Please design the clear lens that fills the wearer's left rim of a spectacle frame in the shop, until an optician replaces it with a prescription lens. It has no optical power. 3,000 a year.

The rim is acetate. It is warmed, stretched over the lens and left to shrink, and nothing else holds the lens. Its V-groove is 0.6 mm deep at 110 degrees. In mm, with y outward from the frame's middle and z up from the rims' lowest point, the groove's root is a smooth closed curve through (8.5, 26), (11.5, 32.2), (20, 35.5), (33, 37.6), (46, 38), (55.5, 36.2), (59.5, 30), (58.4, 24.3), (55.8, 17.2), (51.2, 9.7), (43.8, 4.2), (34, 2.3), (23.8, 4.1), (15.3, 10.2), (10.3, 18.6).

The root lies on a sphere of radius 128.4 mm, centred at y 26, z 31, behind the frame. Keep the lens under 4 g.

With no power to grind, this is an even shell. I take clear acrylic, 1.7 mm thick, with both faces concentric with the groove's sphere. At roughly 1,450 mm² that is 1,450 x 1.7 x 0.00119 = 2.9 g.

The edge is a 110 degree V centred on the thickness, so the groove's two flanks locate the lens front to back, and the outline stops it from turning. The flanks are 0.04 mm oversize all round. The rim can't shrink fully back, and so stays tight.

The V's crest is cut off flat, 0.12 mm down, so that the flanks bear and the tip never bottoms in the groove. The flat is about 0.3 mm wide and gives a mould its parting line. The same shape can also be edged from a curved blank.

The part in FreeCAD (millimetres):

```python
"""Left lens. A plano demonstration lens with a V edge.

x runs back and z up. The lens is drawn with y outward, then mirrored to the wearer's left, so the result lies at negative y.
"""

from math import radians, sqrt, tan

import FreeCAD as App
import Part
from FreeCAD import Vector

BASE_R = 130  # base curve 4
POLE_Y, POLE_Z = 26, 31  # foremost point of that sphere
JOINT_X = 11.4
LENS_W, LENS_GAP = 51, 17
NASAL, TEMPORAL = LENS_GAP / 2, LENS_GAP / 2 + LENS_W
LENS_LINE = [(NASAL, 26), (11.5, 32.2), (20, 35.5), (33, 37.6), (46, 38), (55.5, 36.2), (TEMPORAL, 30), (58.4, 24.3),
             (55.8, 17.2), (51.2, 9.7), (43.8, 4.2), (34, 2.3), (23.8, 4.1), (15.3, 10.2), (10.3, 18.6)]
GROOVE_D, GROOVE_X, BEVEL_ANGLE = 0.6, 1.6, 110  # takes the standard 110 degree bevel of lens edgers
LENS_T, LENS_OVER, CREST_CUT = 1.7, 0.04, 0.12  # the bevel is oversize all round, so that the rim grips it
FLANK = tan(radians(BEVEL_ANGLE / 2))


def curve_x(y, z, radius):
    return BASE_R - sqrt(radius**2 - (y - POLE_Y) ** 2 - (z - POLE_Z) ** 2)


def closed_spline(points, **options):
    curve = Part.BSplineCurve()
    curve.interpolate(Points=points, PeriodicFlag=True, **options)
    return curve


def lens_line(inset, count=56):
    """Points round the groove's root, moved toward the middle of the lens."""
    line = closed_spline([Vector(0, y, z) for y, z in LENS_LINE]).toShape()
    params = [line.getParameterByLength(line.Length * k / count) for k in range(count)]
    spots = [(line.valueAt(u), line.tangentAt(u)) for u in params]
    return [Vector(curve_x(p.y, p.z, BASE_R - GROOVE_X), p.y + inset * t.z, p.z - inset * t.y) for p, t in spots]


def lens_ring(profile):
    """A section (inset, x from the groove's root) run round the lens."""
    loops = [[p + Vector(x, 0, 0) for p in lens_line(inset)] for inset, x in profile]
    rails = [closed_spline(loop, Parameters=[float(k) for k in range(len(loop) + 1)]) for loop in loops]
    faces = [a.makeRuledSurface(b).toShape() for a, b in zip(rails, rails[1:] + rails[:1])]
    ring = Part.Compound(faces)
    ring.sewShape()
    return Part.Solid(ring.Shells[0])


def lens_prism(inset):
    outline = closed_spline([Vector(-1, p.y, p.z) for p in lens_line(inset)])
    return Part.Face(Part.Wire([outline.toShape()])).extrude(Vector(JOINT_X + 2, 0, 0))


reach = 3 * GROOVE_D
crest, rise = CREST_CUT * FLANK, reach * FLANK
bevel = [(reach, -rise), (CREST_CUT, -crest), (CREST_CUT, crest), (reach, rise), (-reach, rise), (-reach, -rise)]

centre = Vector(BASE_R, POLE_Y, POLE_Z)
lens = (
    lens_prism(-GROOVE_D)
    .common(Part.makeSphere(BASE_R - GROOVE_X + LENS_T / 2, centre))
    .cut(Part.makeSphere(BASE_R - GROOVE_X - LENS_T / 2, centre))
    .cut(lens_ring([(inset - LENS_OVER, x) for inset, x in bevel]))
)

result = lens.mirror(Vector(0, 0, 0), Vector(0, 1, 0))
Part.show(result)
```
